Design the frame against which the door of a control cabinet closes. Positions are from the middle of the cabinet's front opening; the hinges are on the left, seen from outside.

- The opening between the cabinet's steel tubes is 470 mm wide and 600 high.
- The door's top and bottom edges strike the part 297 mm from the middle.
- A hoop of 3 mm flat bar lines the part's opening. The door's foam seal closes on it and pushes with 30 N a metre.
- Switches on the door's back reach 194 mm to the left and must pass the hoop.
- Two lock cams, 251 mm above and below the middle, catch behind. Shut, their flats reach 281 mm from the middle; open, they reach 272.
- Four M4 hinge screws enter from behind, 205 mm to the left, at 284 and 293 mm above and below the middle.
- 300 a year.

One flat plate can close the gap, stop the door, hold the hinges and catch the locks, so I laser-cut it from 3 mm S235 at the full 470 × 600 mm and weld it between the tubes.

The cams set the height of its opening. At 560 mm, with the hoop inside, the edge lies 277 mm from the middle. An open cam clears that by 5 mm, and a shut one overlaps it by 4. The 20 mm strip left above and below also takes the door's edges.

The width is 402 mm, which leaves the switches 4 mm beside the hoop. The 38 mm corners let the hoop be bent from bar, and leave metal round the 4.5 mm hinge holes.

The seal's whole push is about 1.86 m × 30 = 56 N, so 3 mm is ample.

CAD program (CadQuery, mm):

```python
"""Door stop."""

import cadquery as cq

PEDESTAL_HEIGHT = 800
CLEAR = {3: 3.4, 4: 4.5, 5: 5.5, 6: 6.6, 8: 9, 10: 11, 12: 13.5, 14: 15.5, 16: 17.5}
HALF_WIDTH = 275
TUBE = 40
OPENING = HALF_WIDTH - TUBE
TOP_PLATE = 15
LOWER_RAIL = 105
SILL, LINTEL = LOWER_RAIL + TUBE, PEDESTAL_HEIGHT - TOP_PLATE - TUBE
DOOR_STOP = dict(width=402, height=560, corner=38, thick=3)  # its opening
HINGE_SCREW_Y, HINGE_SCREW_RISES = 205, (7, 16)  # from sill and lintel

door_opening = (
    cq.Workplane("XY")
    .rect(DOOR_STOP["width"], DOOR_STOP["height"])
    .extrude(DOOR_STOP["thick"])
    .edges("|Z")
    .fillet(DOOR_STOP["corner"])
)

HINGE_SCREWS = [(-HINGE_SCREW_Y, way * ((LINTEL - SILL) / 2 - rise)) for way in (-1, 1) for rise in HINGE_SCREW_RISES]

hinge_holes = cq.Workplane("XY").pushPoints(HINGE_SCREWS).circle(CLEAR[4] / 2).extrude(DOOR_STOP["thick"])

stop = (
    cq.Workplane("XY")
    .rect(2 * OPENING, LINTEL - SILL)
    .extrude(DOOR_STOP["thick"])
    .cut(door_opening)
    .cut(hinge_holes)
)

result = stop
```
